The rod of a short, upright hydraulic cylinder that clamps sheet. It pushes with 133 kN, pulls with up to 107 kN and travels 49.

From the piston's top face, upward positive:
- The piston has an M30 × 2 thread from -50 to -18, then a 32 bore up to 0, where an O-ring seals.
- Seals and guide rings for a 45 rod touch it between 14 and 133 over the stroke.
- A spring seat, a lock nut and a sensor's flag, all for M36 × 2, stack from 288 to 329.
- A spring stands round the rod, from 82 to 296 with the clamp shut. It is 52 inside, 240 long when free, and gives 43 N/mm.
- A clevis with an M36 × 2 thread begins at 329. Its slot's floor is at 371, and the rod must stay below it.
- Fitters must be able to hold the rod while they tighten the lock nut.
- Oil and workshop dust; 120 a year.

Seals run on this rod, so it is C45, turned, ground, hard-chromed and polished to a finished 44.94.

The push goes over the shoulder at 0, where the rod steps down to 32 for the O-ring, so the piston's thread takes only the pull. Its weakest section is the thread relief, 27 in diameter: 107,000 / 573 = 187 MPa. At the other end the relief of the M36 thread is 33 across and takes the push at 133,000 / 855 = 156 MPa. Both are well inside what C45 bears.

The 45 diameter ends at 284, 4 below the stacked parts. After 4 of relief the thread runs for 79 to 367, which leaves 4 under the slot's floor and 38 of thread in the clevis.

Two spanner flats, 41 across, lie just below the shoulder at 262 to 278. At work the seals never get there, but they pass the flats as the gland is slid on, so the flats' edges must be rounded and polished, and greased for that. A sleeve over them is no help, as the guide ring fits the rod too closely to let it through. The spring stands round the flats, so it must be held down while they are used. That squeezes it to 262 - 82 = 180, against (240 - 180) × 43 = 2,580 N: use a spring compressor, never hands or a lever. A slim taper at the top of the 45 leads the rod through its seals.

The part in OpenSCAD (millimetres):

```openscad
// Clamping rod.

$fn = 96;

RUN = 0.06;  // running clearance, off the shaft
ROD = 45;
RELIEF = [4, 1.5];
PISTON_L = 50;
PISTON_THREAD = 30;
PISTON_SEAT = [32, 18];
ROD_THREAD = 36;  // M36 x 2, ISO 4395
ROD_FLATS = [41, 6, 22];  // across, and from the upper shoulder down to their two ends
CLAMP_ROD = 284;
CLAMP_THREAD = 83;

length = CLAMP_ROD;
thread = CLAMP_THREAD;

inner = PISTON_THREAD / 2;
seat = (PISTON_SEAT[0] - RUN) / 2;
outer = ROD_THREAD / 2;
r = (ROD - RUN) / 2;
foot = 1 - PISTON_L;
step = 1 - PISTON_SEAT[1];
top = length + thread;
run = RELIEF[0];
deep = RELIEF[1];

// Half section (radius, z) of the turned piece.
module half_section() {
    polygon([
        [0, foot],
        [inner - deep, foot],
        [inner, foot + deep],
        [inner, step - run],
        [inner - deep, step - run],
        [inner - deep, step],
        [seat - 1, step],
        [seat, step + 3],
        [seat, 0],
        [r, 0],
        [r, length - 4],
        [r - 1.5, length],
        [outer - deep, length],
        [outer - deep, length + run],
        [outer, length + run],
        [outer, top - deep],
        [outer - deep, top],
        [0, top]
    ]);
}

// Spanner flats, one on each side of the rod.
module flats() {
    across = ROD_FLATS[0] / 2;
    for (a = [0, 180])
        rotate([0, 0, a])
            translate([across, -ROD, length - ROD_FLATS[2]])
                cube([ROD - across, 2 * ROD, ROD_FLATS[2] - ROD_FLATS[1]]);
}

difference() {
    rotate_extrude() half_section();
    flats();
}
```
